Carries the outer journal of a hand-turned pinion in a chuck's rim. Distances run outward along the pinion's axis from the chuck's axis; "front" is toward the chuck's face.

- Seat in the rim: 68 mm bore, with a 72.4 mm recess from 445.5 to 450 mm. The cavity with the gear teeth begins at 426 mm.
- Pinion: 41.92 mm journal from 425.9 to 448.5 mm. A 48 mm collar pushes outward against this part's inner end.
- An M8 set screw comes from the front at 438 mm, 20.5 mm beside the axis, and stops 18 mm in front of it. It must hold this part against thrust and rotation.
- A grease nipple feeds the seat from the side, at 436 mm. Seen from outside with the front up, it lies to the right of the axis and the set screw to the left. Journal and gear teeth both need that grease.
- About 12 kN radial, turned slowly by hand.
- It has to come out by hand for service. 60 a year.

Slow turning under load with occasional grease is a job for phosphor bronze. Over 42 mm diameter and 22.5 mm length, 12 kN gives about 13 MPa, a little more where the grease groove takes away surface.

I turn seat and bore in one chucking so that they are concentric. The outside is 67.92 mm, a sliding fit. A 72 mm flange, 3 mm thick, stops it at the right depth.

A flat-bottomed pocket, 8.4 mm wide, is milled 18 mm in front of the axis. The set screw bottoms square in it and pins the bush both ways. With the screw backed out, the bush is free to slide, but its rims give no hold to pull it out by: the flange lies wholly inside its recess with 0.2 mm of gap round it, and the journal fills the bore. So the outer face has two M5 threads, 8 mm deep, one 27.5 mm in front of the axis and one 27.5 mm behind it. Two screws turned in by hand draw the bush out.

For grease there is a 3 mm wide groove round the journal, fed by a 4 mm hole from the side. A 2 mm branch leaves that hole toward the cavity, 28 mm beside the axis, where the gear teeth run.

The part in build123d (millimetres):

```python
"""Outer bush."""

from build123d import *

EDGE = 1  # twice the chamfer of the rims
CAVITY_R = 426
JOURNAL_D = 42
PINION_END = 448.5
OUTER_BUSH_D, SEAT_PLAY = 68, 0.08  # pinion and bush come out through this seat once the retaining screw is backed out
BUSH_FLANGE_D = 72
BUSH_FLANGE_FROM = 445.5
RETAINER_AT = (438, -20.5)
RETAINER_SEAT_D = 8.4
RETAINER_SEAT = 18
FEED_AT, FEED_D, FEED_GROOVE_W, FEED_GROOVE_D = 436, 4, 3, 45  # a nipple in the side of each boss greases the journal through the bush
JET_R, JET_D = 28, 2  # and the teeth, through a branch of that hole
DRAW_R, DRAW_D, DRAW_PITCH, DRAW_DEEP = 27.5, 5, 0.8, 8  # M5 threads for two screws that draw the bush out by hand
DOWN, UP = (Align.CENTER, Align.CENTER, Align.MAX), (Align.CENTER, Align.CENTER, Align.MIN)


def facing(z, way=1, at=(0, 0)):
    """A plane across the pinion's axis, z, that looks outward (1) or inward (-1); the part's front is at +y."""
    return Plane((*at, z), x_dir=(1, 0, 0), z_dir=(0, 0, way))


def holes(points, z, way=1):
    return Locations([facing(z, way, p) for p in points])


with BuildPart() as bush:
    with Locations(facing(PINION_END)):
        Cylinder((OUTER_BUSH_D - SEAT_PLAY) / 2, PINION_END - CAVITY_R, align=DOWN)
        Cylinder(BUSH_FLANGE_D / 2, PINION_END - BUSH_FLANGE_FROM, align=DOWN)
        Hole(JOURNAL_D / 2)
    rims = bush.edges().filter_by(GeomType.CIRCLE).group_by(Axis.Z)
    chamfer(rims[0] + rims[-1], EDGE / 2)
    with Locations(Plane((RETAINER_AT[1], RETAINER_SEAT, RETAINER_AT[0]), z_dir=(0, 1, 0))):
        Cylinder(RETAINER_SEAT_D / 2, OUTER_BUSH_D / 2, align=UP, mode=Mode.SUBTRACT)
    # Grease ways: a groove round the journal, the hole that feeds it, and the branch to the teeth
    with Locations(facing(FEED_AT)):
        Cylinder(FEED_GROOVE_D / 2, FEED_GROOVE_W, mode=Mode.SUBTRACT)
        Cylinder(FEED_D / 2, OUTER_BUSH_D, rotation=(0, 90, 0), align=UP, mode=Mode.SUBTRACT)
    with holes([(JET_R, 0)], FEED_AT):
        Cylinder(JET_D / 2, FEED_AT - CAVITY_R, align=DOWN, mode=Mode.SUBTRACT)
    # Draw threads at their full diameter, each in a tap hole that is 3 pitches deeper
    with holes([(0, DRAW_R), (0, -DRAW_R)], PINION_END):
        Cylinder(DRAW_D / 2, DRAW_DEEP, align=DOWN, mode=Mode.SUBTRACT)
        Cylinder((DRAW_D - DRAW_PITCH) / 2, DRAW_DEEP + 3 * DRAW_PITCH, align=DOWN, mode=Mode.SUBTRACT)

result = bush.part
```
